In a pair of sheet-metal snips, this lower blade carries the pivot bolt, and the upper blade turns on it. Datum: the bolt's axis and the cutting plane, z = 0, with this blade's jaw on +z. With the tool shut, x points to the handles and y toward this jaw's back.

The blade must:
- hold a bolt whose 8.97 mm shank enters 2.5 mm past the cutting plane. Full M8 x 1 thread starts at 4.1 mm and ends at 16 mm. The bolt must be able to go 0.4 mm deeper to take up wear;
- seat a 4 mm thin locknut, 13 mm across flats;
- take a 6.5 mm pin at (59, -15), in a channel 11 mm wide centred on z = 0;
- pass the upper blade's edge, from (-50, -13.8) to (-14, 3), and press against it where they cross;
- meet the upper blade's stop at y = 0, x = 56;
- carry 8 kN from the bolt's shank and 2.4 kN at the pin.

20,000 a year, used in the rain.

The 8 kN must pass through the bolt's shank and not its thread. The hole therefore starts as an 8.98 mm counterbore, a close fit on the shank. It is 4.5 mm deep, which covers the shank, the thread's run-out and 0.4 mm of take-up. To leave 5.5 mm of M8 x 1 thread beyond it, the 6.5 mm boss rises to 10 mm in a 14 mm seat. The faced top of that seat carries the nut.

The blade is drop forged in 42CrMo4, because its tail crosses the cutting plane to sit central in the channel. It is drilled and tapped soft, then hardened to 56 HRC. Hardening can move the hole by more than the shank's 0.01 mm of play, so the counterbore is first cut 0.2 mm small, then ground to 8.98 mm in the hard blade, true to the thread. The jaw has a curved back and thins toward the tip. Its edge starts at (-50, -15.2), 1.4 mm past the other. The land rises by 0.04 mm at the tip, so that the edges rub. A milled lug ends at y = 0 to form the stop. Nickel plating protects all but the ground faces, which are oiled.

CAD program (build123d, mm):

```python
"""Far blade."""

from math import radians, tan
from build123d import *

PIN_X, PIN_Y = 59, 15  # tail rivets
BLADE_T = 6.5
TIP_X, TIP_T, TIP_R, TAPER_X = -50, 3.5, 1.4, -12
LOBE_T, LOBE_R = 10, 7  # the tail's end inside the handle
LUG_T, LUG_W, LUG_X, LUG_R, ROOT_R = 4, 5.5, 56, 1.5, 0.5  # the lugs' milled ends meet when the jaws are shut
PARTING, DRAFT, BLADE_R, STEP_R = 1, 5, 0.8, 1.5
FACE_STOCK, GRIND_STOCK, FOOT_R, GRIND_END = 1, 0.2, 1, 1.5  # inner face: forged, milled, then ground to just short of the pad
LAND, RIDE_R, RELIEF = 3.5, 11, 0.4  # the inner face is hollow between the edge's land and the boss
SET, SET_X = 0.04, -18  # from there to its tip each land rises toward the other, so the jaws spring and the edges rub where they cross
NEAR_SEAT, FAR_SEAT = (17, 0.5), (14, 3.5)  # diameter and height of the machined seats under the bolt's flange and the nut
PAD_AT, PAD_ANGLE, PAD_SLOPE = (10.5, -18.5), 60, 70  # step up to the pad on the inner side
STEP_AT, STEP_ANGLE, STEP_SLOPE = (24, -10.5), -42, 55  # step down to the lobe
BEVEL, BEVEL_TILT = 70, 10  # the edges' wedge angle, and the part of it that the grinding fixture gives
EDGE_L, HEEL_R, RUN_OUT = 40, 4, -65
FAR_EDGE = ((TIP_X, -15.2), 16, 0.7)
FAR_JAW = [(-11, -4.4, 5), (-34, -12, 200), (TIP_X, -16, TIP_R), (TIP_X, -13.5, TIP_R), (-33, 4.5, 58), (7, 16, 11)]
TAIL = [(20.5, -10.5, 4), (36, -10.5, 30), (PIN_X + LOBE_R, -7.2, LOBE_R), (PIN_X + LOBE_R, -21, 5), (44, -26.9, 10), (17, -26.5, 66)]
PIN_HOLE = 6.7
BOLT_D = 8
BOLT_PITCH = 1
POINT = 0.6
TAKE_UP = 0.4  # spare thread, to set the rub of the edges and take up wear
BORE = 9
PILOT, PILOT_BORE = 2.5, 8.98  # the shank runs on into a close seat in the far blade, which takes the cutting load off the thread
CHAMFER = 0.4
NEAR_T = BLADE_T + NEAR_SEAT[1]
RUN_ON = POINT + BOLT_PITCH  # from the shank's end to the full thread
COUNTERBORE = PILOT + RUN_ON + TAKE_UP
UP = (Align.CENTER, Align.CENTER, Align.MIN)
PAST = 90  # a cut that runs right through


def line(corners, close=False):
    """Straight lines joined by tangent arcs."""
    with BuildLine(mode=Mode.PRIVATE) as path:
        FilletPolyline([c[:2] for c in corners], radius=[c[2] for c in (corners if close else corners[1:-1])], close=close)
    return path.wire()


def outline(corners):
    face = Face(line(corners, close=True))
    return face if face.normal_at().Z > 0 else -face


def drafted(face, z0, z1, angle):
    """The outline as it is at z0, leaning in by the angle on its way to z1."""
    with BuildPart(mode=Mode.PRIVATE) as prism:
        extrude(Pos(0, 0, z0) * face, z1 - z0, dir=(0, 0, 1))
        draft(prism.faces().filter_by(Plane.XY, reverse=True), Plane((0, 0, z0), z_dir=(0, 0, z1 - z0)), angle)
    return prism.part


def across(at, angle):
    """The upright plane square to a step that runs through that point at that angle."""
    return Plane((*at, 0), x_dir=Vector(0, -1).rotate(Axis.Z, angle), z_dir=Vector(-1, 0).rotate(Axis.Z, angle))


def edge_path(edge):
    """The cutting edge about its chord: a bow from the tip to the heel, where the bevel runs out."""
    bow, out = edge[2], Vector(EDGE_L / 2, 0).rotate(Axis.Z, RUN_OUT - edge[1])
    return [(-0.1 * EDGE_L, 0.4 * bow, 0), (EDGE_L / 2, -2 * bow, round(0.09 * EDGE_L**2 / bow)), (EDGE_L, 0, HEEL_R), (EDGE_L + out.X, out.Y, 0)]


def edge_place(edge):
    return Pos(*edge[0]) * Rot(0, 0, edge[1])


def bevel_place(edge):
    """The edge in its grinding fixture, with the wheel's foot clear under the land."""
    return Pos(0, 0, -GRIND_STOCK) * edge_place(edge) * Rot(BEVEL_TILT, 0, 0)


def forged_blade(jaw, edge, seat):
    """A blade as it leaves the die, with stock on its inner face, its seat, its edge and its lug."""
    clear = BLADE_T + 3
    lug = [(LUG_X + s * LUG_W / 2, y, LUG_R) for s, y in ((-1, -PIN_Y), (1, -PIN_Y), (1, FACE_STOCK), (-1, FACE_STOCK))]
    pad_run = (BLADE_T - FACE_STOCK) / tan(radians(PAD_SLOPE))
    step_run = (BLADE_T - LOBE_T / 2) / tan(radians(STEP_SLOPE))
    land = [(x, y + LAND, r) for x, y, r in edge_path(edge)[:2]] + [(EDGE_L + RIDE_R, LAND + edge[2], 0)]
    with BuildPart() as forging:
        for s in (1, -1):
            add(drafted(outline(jaw + TAIL), PARTING, s * BLADE_T, DRAFT))
        with BuildSketch(Plane.XZ):  # the jaw thins toward its tip
            with BuildLine():
                slope = TangentArc((TAPER_X, BLADE_T), (TIP_X - 1, TIP_T), tangent=(-1, 0))
                Polyline(slope @ 1, (TIP_X - 1, clear), (TAPER_X, clear), slope @ 0)
            make_face()
        extrude(amount=PAST, both=True, mode=Mode.SUBTRACT)
        with BuildSketch(across(PAD_AT, PAD_ANGLE)):  # inner face, up to the pad
            add(outline([(-PAST, -FACE_STOCK, 0), (0, -FACE_STOCK, STEP_R), (pad_run, -BLADE_T, STEP_R), (5, -BLADE_T, 0), (5, -clear, 0), (-PAST, -clear, 0)]))
        extrude(amount=PAST, both=True, mode=Mode.SUBTRACT)
        with BuildSketch(across(STEP_AT, STEP_ANGLE).offset(STEP_R)):  # both sides step down to the lobe
            step = [(1, BLADE_T, 0), (0, BLADE_T, STEP_R), (-step_run, LOBE_T / 2, STEP_R), (-PAST, LOBE_T / 2, 0), (-PAST, clear, 0), (1, clear, 0)]
            add(outline(step))
            mirror(about=Plane.XZ)
        extrude(amount=-PAST, mode=Mode.SUBTRACT)
        fillet([forging.edges().filter_by_position(Axis.Z, z - 0.01, z + 0.01).sort_by(Axis.X)[-1] for z in (LOBE_T / 2, -LOBE_T / 2)], BLADE_R)
        for s in (1, -1):
            add(drafted(outline(lug), PARTING, s * LUG_T / 2, DRAFT))
        root = Vector(LUG_X, LOBE_R - PIN_Y)
        fillet(forging.edges().filter_by(lambda e: all((Vector(v) - root).length < LUG_T for v in e.vertices())), ROOT_R)
        with BuildSketch(Plane.XZ):  # the seat
            rim, top = seat[0] / 2, BLADE_T + seat[1] + FACE_STOCK
            foot = rim + (top - BLADE_T) * tan(radians(DRAFT))
            add(outline([(0, PARTING, 0), (0, top, 0), (rim, top, BLADE_R), (foot, BLADE_T, BLADE_R), (foot + BLADE_R, BLADE_T - 0.1, 0), (foot, PARTING, 0)]))
        revolve(axis=Axis.Z)
        with BuildSketch(mode=Mode.PRIVATE) as hollow:
            add(edge_place(edge) * outline(land + [(land[-1][0], PAST, 0), (land[0][0], PAST, 0)]))
            Circle(RIDE_R, mode=Mode.SUBTRACT)
        add(drafted(hollow.face(), RELIEF, -FACE_STOCK, -3 * DRAFT), mode=Mode.SUBTRACT)
    return forging.part


jaw = FAR_JAW
edge = FAR_EDGE
seat = FAR_SEAT
tapped = True

path = edge_path(edge)
wheel = outline(path + [(path[0][0], path[-1][1], 0)])
with BuildPart() as ground:
    add(forged_blade(jaw, edge, seat))
    with BuildPart(mode=Mode.SUBTRACT):  # inner face
        with BuildSketch(across(PAD_AT, PAD_ANGLE)):
            add(outline([(-PAST, 0, 0), (-GRIND_END, 0, 0), (-GRIND_END, -GRIND_STOCK, 0), (0, -GRIND_STOCK, FOOT_R), (0, -BLADE_T, 0), (-PAST, -BLADE_T, 0)]))
        extrude(amount=PAST, both=True)
        with BuildSketch(Plane.XZ):  # the set stays standing
            Polygon((SET_X, 0), (2 * TIP_X - SET_X, 0), (2 * TIP_X - SET_X, -2 * SET), align=None)
        extrude(amount=PAST, both=True, mode=Mode.SUBTRACT)
    with Locations((0, 0, BLADE_T + seat[1])):
        Cylinder(seat[0], FACE_STOCK, align=UP, mode=Mode.SUBTRACT)
    add(bevel_place(edge) * drafted(wheel, 0, BLADE_T + 1, BEVEL - BEVEL_TILT - 90), mode=Mode.SUBTRACT)
    with Locations((LUG_X, 0)):  # the lug's end
        Box(2 * LUG_W, 2 * FACE_STOCK, 2 * LUG_T, align=(Align.CENTER, Align.MIN, Align.CENTER), mode=Mode.SUBTRACT)
    if tapped:
        with Locations(Plane.XY.reverse()):
            CounterBoreHole(BOLT_D / 2, PILOT_BORE / 2, COUNTERBORE)
    else:
        with Locations((0, 0, NEAR_T)):
            CounterSinkHole(BORE / 2, BORE / 2 + CHAMFER, counter_sink_angle=90)
    with Locations((PIN_X, -PIN_Y)):
        Hole(PIN_HOLE / 2)

result = ground.part
```
